Design the outermost of three concentric shafts in a robot's forearm. It takes the turn of a belt pulley at the rear to a reducer at the front, at up to 2,340 rpm, with 90 N·m in an emergency stop.

Measure forward from the front face of its rear ball bearing, which is 55 mm in bore and 13 mm wide. The pulley's 55 mm hub, 26 mm long, sits directly behind the bearing and takes a low 6 × 4 × 20 mm key. The reducer has a splined bore of 56 teeth, module 1, from 783 to 825 mm, and must slide off forwards. A second shaft of 44 mm turns inside this one at its own speed. At 233 mm another shaft, 52 mm thick, crosses at right angles with its axis 55 mm away. Output is 800 a year.

A tube suits a shaft that must let another through. I saw it from drawn C45 tube, 60 mm outside and 47 inside, which leaves 1.5 mm all round the inner shaft. It is 857 mm long.

The rear 39 mm is ground to 55 mm for pulley and bearing, and the step up to 60 mm is the bearing's shoulder. The keyseat is only 2.5 mm deep, because the wall there is 4 mm. At the front a 30 mm spline slides into the reducer, with a 12 mm run-out groove behind it for the cutter.

At full diameter the tube would foul the crossing shaft by 1 mm: 55 − 26 − 30. A waist of 52 mm, 50 mm long, gives 3 mm of air. Its wall is 2.5 mm, yet 90 N·m shears it with only 90,000 / 9,180 = 10 MPa. Between bearing and spline the tube would whirl at about 14,000 rpm, far above its speed.

The model, in build123d:

```python
"""A4 drive shaft. z runs forward from the crossing shaft's axis; the front face of the rear bearing is at z = -233."""

import math
from collections import namedtuple
from build123d import *

LEAD_IN = 1
EDGE = 0.5
SLIDE_PLAY = 0.03
BEARING_GRIP = 0.012
Key = namedtuple("Key", "width height length in_shaft in_hub")
SMALL_KEY, TUBE_KEY, LARGE_KEY = Key(6, 6, 20, 3.5, 2.8), Key(6, 4, 20, 2.5, 1.7), Key(10, 8, 40, 5, 3.3)  # DIN 6885
KEY = {20: SMALL_KEY, 32: LARGE_KEY, 40: TUBE_KEY, 55: TUBE_KEY}  # by shaft; every keyed hub of the wrist drives is also pressed or shrunk on
Motor = namedtuple("Motor", "square pilot circle screw plate length cap notch stator shaft stub bore deep torque peak")
WRIST_MOTOR = Motor(162, 130, 165, 10, 14, 235, 50, 47, 120, 35, 15, 20, 54, 22, 65)
MOTOR_SPLINE, MOTOR_PILOT, END_FLOAT = 20, (24, 10), 0.5  # teeth; the plain mouth that centres a shaft in a wrist motor, and that shaft's play endwise
ARM_REAR = -370
ARM_NOSE = 625
BULKHEAD = (-258, -230)
BELT_X = {"A4": -295, "A5": -340}
HOUSING_FACE = BULKHEAD[0] + 2
SHAFT_D, SHAFT_STOCK = {"A4": 55, "A5": 40}, {"A4": (60, 47), "A5": (44, 32), "A6": (28, 0)}  # the tubes' rear journals; the long shafts' outside and bore
SPLINE, SPLINE_MODULE, SPLINE_LENGTH, SPLINE_RUN_OUT, SPLINE_PLAY = {"A4": 56, "A5": 32, "A6": 17}, 1, 30, 12, 0.02  # teeth; greased, their flanks bear 20 MPa at most
BEARING = {"6003": (17, 22.8, 35, 10), "6004": (20, 28.4, 42, 12), "6005": (25, 32, 47, 12), "6007": (35, 44, 62, 14),
           "6008": (40, 49, 68, 15), "6911": (55, 63, 80, 13), "6828": (140, 152, 175, 18), "SL045012": (60, 74, 95, 46), "22312": (60, 78, 130, 46), "3205": (25, 34, 52, 20.6)}


def up(z, x=0, y=0):
    return Plane((x, y, z), (1, 0, 0), (0, 0, 1))


def ahead(x, y=0, z=0):
    return Plane((x, y, z), (0, 1, 0), (1, 0, 0))


def polar(radius, angle):
    return radius * math.cos(math.radians(angle)), radius * math.sin(math.radians(angle))


def oblong(u0, u1, v0, v1, radius=0):
    return [(u0, v0, radius), (u1, v0, radius), (u1, v1, radius), (u0, v1, radius)]


def outline(corners, inset=0):
    """A face through corners (u, v), (u, v, radius) or (u, v, -chamfer), drawn smaller all round by inset."""
    points = [Vector(c[0], c[1]) for c in corners]
    sense = math.copysign(1, sum(a.cross(b).Z for a, b in zip(points, points[1:] + points[:1])))
    bends = []
    for k, corner in enumerate(corners):
        come, go = (points[k] - points[k - 1]).normalized(), (points[(k + 1) % len(points)] - points[k]).normalized()
        turn = math.atan2(come.cross(go).Z, come.dot(go))
        inward = Vector(-(come + go).Y, (come + go).X).normalized() * sense
        tip, convex = points[k] + inward * (inset / math.cos(turn / 2)), math.copysign(1, turn * sense)
        if len(corner) > 2 and corner[2] < 0:
            bends += [(p, p, p) for p in (tip + come * corner[2], tip - go * corner[2])]
            continue
        radius = max(corner[2] - inset * convex, 1) if len(corner) > 2 and corner[2] else 0
        leg = radius * abs(math.tan(turn / 2))
        bends.append((tip - come * leg, tip + inward * (convex * radius * (1 / math.cos(turn / 2) - 1)), tip + go * leg))
    with BuildLine(mode=Mode.PRIVATE) as rim:
        for k, (start, middle, end) in enumerate(bends):
            if (start - bends[k - 1][2]).length > 1e-4:
                Line(bends[k - 1][2], start)
            if (end - start).length > 1e-4:
                ThreePointArc(start, middle, end)
    return Face(rim.wire())


def prism(corners, on, depth, mode=Mode.ADD):
    """Extrudes an outline from a plane, along its normal."""
    return extrude(on * outline(corners), depth, on.z_dir, mode=mode)


def spin(profile, on=Plane.XY, mode=Mode.ADD):
    """Revolves corners (radius, height) or (radius, height, fillet) about a plane's normal."""
    return revolve(Plane(on.origin, on.x_dir, -on.y_dir) * outline(profile), Axis(on.origin, on.z_dir), mode=mode)


def sleeve(bore, outside, z0, z1, on=Plane.XY, mode=Mode.ADD):
    return spin(oblong(bore / 2, outside / 2, z0, z1), on, mode)


def chamfered(profile, size=EDGE):
    """A turned profile with a lead-in on every square outside corner."""
    points, out = [Vector(*p) for p in profile], []
    sense = sum(a.cross(b).Z for a, b in zip(points, points[1:] + points[:1]))
    for k, p in enumerate(points):
        come, go = p - points[k - 1], points[(k + 1) % len(points)] - p
        square = p.X > 0 and come.cross(go).Z * sense > 0 and abs(come.dot(go)) < 1e-6 and min(come.length, go.length) > 2.5 * size
        out += [p - come.normalized() * size, p + go.normalized() * size] if square else [p]
    return [(p.X, p.Y) for p in out]


def stepped(start, *steps, bore=0):
    """The profile of a shaft from its steps (diameter, where it ends)."""
    heights = [start, *(end for _, end in steps)]
    return [(bore / 2, start), *((d / 2, z) for k, (d, _) in enumerate(steps) for z in heights[k:k + 2]), (bore / 2, heights[-1])]


Cut = namedtuple("Cut", "kind name on points d depth cored pitch", defaults=(0, 0))


def keyseat(name, d, z):
    """On the +x side of a shaft along z."""
    key = KEY[d]
    return Cut("keyseat", name, ahead(d / 2 - key.in_shaft, 0, z), [(0, way * (key.length - key.width) / 2) for way in (-1, 1)], key.width, key.in_shaft + 1)


def tap_drill(cut):
    """Diameter and depth of the hole under a thread."""
    return round(cut.d - cut.pitch + 0.001, 1) - 0.1 * (cut.pitch == 1.75), cut.depth + 2 * cut.pitch


def machine(cuts):
    """Takes the machined features out of the piece that is being built."""
    for cut in cuts:
        r, depth = cut.d / 2, cut.depth
        if cut.kind == "flat":
            prism(cut.points, cut.on, depth + 1, Mode.SUBTRACT)
            continue
        if cut.kind == "keyseat":
            prism(oblong(-r, r, cut.points[0][1] - r, cut.points[1][1] + r, r), cut.on, depth, Mode.SUBTRACT)
            continue
        core, drill_depth = tap_drill(cut)
        with BuildPart(mode=Mode.PRIVATE) as tool:
            spin({"seat": oblong(0, r, 0, depth), "deep bore": oblong(0, r, 0, depth), "groove": oblong(0, r, 0, depth),
                  "bore": [(0, 0), (r, 0), (r, depth - LEAD_IN), (r + LEAD_IN + 0.5, depth + 0.5), (0, depth + 0.5)],
                  "drill": oblong(0, r, -depth, 0), "blind": [(0, 0), (r, 0), (r, -depth), (r / 10, -depth - 0.55 * r), (0, -depth - 0.55 * r)],
                  "back face": oblong(cut.cored / 2, r, -depth, 0), "ring face": oblong(cut.cored / 2, r, 0, depth), "inner face": oblong(0, r, -depth, 0), "boss face": oblong(0, r, -depth, 0),
                  "ream": [(0, 0), (r, 0), (r, -depth), (r - 0.15, -depth), (r - 0.15, -depth - 2), (0, -depth - 2)],
                  "tap": [(0, 0), (r, 0), (r, -depth), (core / 2, -depth), (core / 2, -drill_depth), (0, -drill_depth)]}[cut.kind])
        add([cut.on * Pos(*point) * tool.part for point in cut.points], mode=Mode.SUBTRACT)


def grooved(floor, z0, z1):
    sleeve(floor, floor + 20, z0, z1, mode=Mode.SUBTRACT)


def involute(module, teeth, radius, backlash):
    """Half the angle that a 20 degree tooth takes at a radius."""
    pitch, base = module * teeth / 2, module * teeth / 2 * math.cos(math.radians(20))
    roll = [math.tan(a) - a for a in (math.acos(base / pitch), math.acos(min(base / radius, 1)))]
    return math.degrees((math.pi * module / 2 - backlash) / (2 * pitch) + roll[0] - roll[1])


def spline_flanks(teeth, inner):
    """Three points on each flank of an involute spline, in order round it; an inner one is broached into a bore of the pitch diameter."""
    radii = [SPLINE_MODULE * (teeth / 2 + h) for h in ((-0.25, 0.5, 1.25) if inner else (-0.5, 0.25, 1))]
    flank = [(r, involute(SPLINE_MODULE, teeth, r, -SPLINE_PLAY if inner else SPLINE_PLAY)) for r in radii]
    return [[(r, k * 360 / teeth + way * half) for r, half in flank[::-way]] for k in range(teeth) for way in (-1, 1)]


def spline_root(teeth):
    return SPLINE_MODULE * (teeth - 2.5)


def spline_tip(teeth):
    return SPLINE_MODULE * (teeth + 2)


def spline_run_out(teeth, end, way):
    """The groove behind a spline that runs this way from the shaft's end."""
    return spline_root(teeth) - 0.1, *sorted((end + way * SPLINE_LENGTH, end + way * (SPLINE_LENGTH + SPLINE_RUN_OUT)))


def splined_end(teeth, end, way):
    flanks, root = spline_flanks(teeth, False), spline_root(teeth) / 2
    lean = involute(SPLINE_MODULE, teeth, root, 0) - involute(SPLINE_MODULE, teeth, flanks[0][0][0], 0)
    gaps = []
    for fall, rise in zip(flanks[1::2], flanks[2::2] + flanks[:1]):
        with BuildLine(mode=Mode.PRIVATE) as gap:
            for flank in (fall, rise):
                ThreePointArc(*(polar(*p) for p in flank))
            Polyline(polar(*fall[2]), polar(root, fall[2][1] + lean), polar(root, rise[0][1] - lean), polar(*rise[0]))
            Polyline(polar(*rise[2]), polar(rise[2][0] + 1, rise[2][1]), polar(fall[0][0] + 1, fall[0][1]), polar(*fall[0]))
        gaps.append(up(end) * Face(gap.wire()))
    grooved(*spline_run_out(teeth, end, way))
    extrude(gaps, SPLINE_LENGTH, (0, 0, way), mode=Mode.SUBTRACT)


def splined_bore(teeth, z0, z1):
    flanks = spline_flanks(teeth, True)
    with BuildLine(mode=Mode.PRIVATE) as rim:
        for k, flank in enumerate(flanks):
            Line(polar(*flanks[k - 1][2]), polar(*flank[0]))
            ThreePointArc(*(polar(*p) for p in flank))
    extrude(up(z0) * Face(rim.wire()), z1 - z0, (0, 0, 1), mode=Mode.SUBTRACT)


PULLEY_BEARING_X = {"A4": HOUSING_FACE + 10, "A5": BELT_X["A4"] + 6}  # the A4 tube's is in the housing, the A5 tube's in the A4 pulley
MOTOR_SHOULDER, SOCKET_DEPTH = ARM_REAR + WRIST_MOTOR.stub + END_FLOAT, SPLINE_LENGTH + SPLINE_RUN_OUT
MOTOR_END, MOTOR_JOURNAL = MOTOR_SHOULDER - MOTOR_PILOT[1] - SOCKET_DEPTH, MOTOR_PILOT[0] - SLIDE_PLAY
MOTOR_STEPS = [(spline_tip(MOTOR_SPLINE), MOTOR_END + SOCKET_DEPTH), (MOTOR_JOURNAL, MOTOR_SHOULDER)]
SPLINE_X = {"A4": ARM_NOSE - 70, "A5": ARM_NOSE - 22, "A6": ARM_NOSE - 70}  # where each spline begins
SHAFT_ENDS = {axis: (rear, SPLINE_X[axis] + SPLINE_LENGTH) for axis, rear in (("A4", PULLEY_BEARING_X["A4"] - 26), ("A5", BELT_X["A5"]), ("A6", MOTOR_END))}
SHAFT_SHOULDER = {"A4": PULLEY_BEARING_X["A4"] + BEARING["6911"][3], "A5": PULLEY_BEARING_X["A5"] + BEARING["6008"][3]}
SHAFT_KEY = {axis: SHAFT_ENDS[axis][0] + (13 if axis == "A4" else 20) for axis in SHAFT_D}
SHAFT_JOURNAL = {**{axis: d + BEARING_GRIP for axis, d in SHAFT_D.items()}, "A6": MOTOR_JOURNAL}
WAIST = (52, -25, 25)  # diameter, from, to: where the tube passes the crossing shaft


def drive_shaft_cuts(axis):
    return [keyseat("keyseat", SHAFT_D[axis], SHAFT_KEY[axis])]


def drive_shaft_profile(axis):
    (rear, front), (outside, hole) = SHAFT_ENDS[axis], SHAFT_STOCK[axis]
    nose = [(outside, front - SOCKET_DEPTH), (spline_tip(SPLINE[axis]), front)] if axis == "A4" else [(outside, front)]
    profile = stepped(rear, *(MOTOR_STEPS if axis == "A6" else [(SHAFT_JOURNAL[axis], SHAFT_SHOULDER[axis])]), *nose, bore=hole)
    return chamfered(profile if hole else profile[:-1] + stepped(front, (SPLINE_MODULE * SPLINE[axis], front - SOCKET_DEPTH))[1:], LEAD_IN)


axis = "A4"

front = SHAFT_ENDS[axis][1]
with BuildPart() as shaft:
    spin(drive_shaft_profile(axis))
    if axis == "A4":
        grooved(*WAIST)
        splined_end(SPLINE[axis], front, -1)
    else:
        splined_bore(SPLINE[axis], SPLINE_X[axis] - 4, front)
    if axis == "A6":
        splined_end(MOTOR_SPLINE, MOTOR_END, 1)
    else:
        machine(drive_shaft_cuts(axis))

result = shaft.part
```
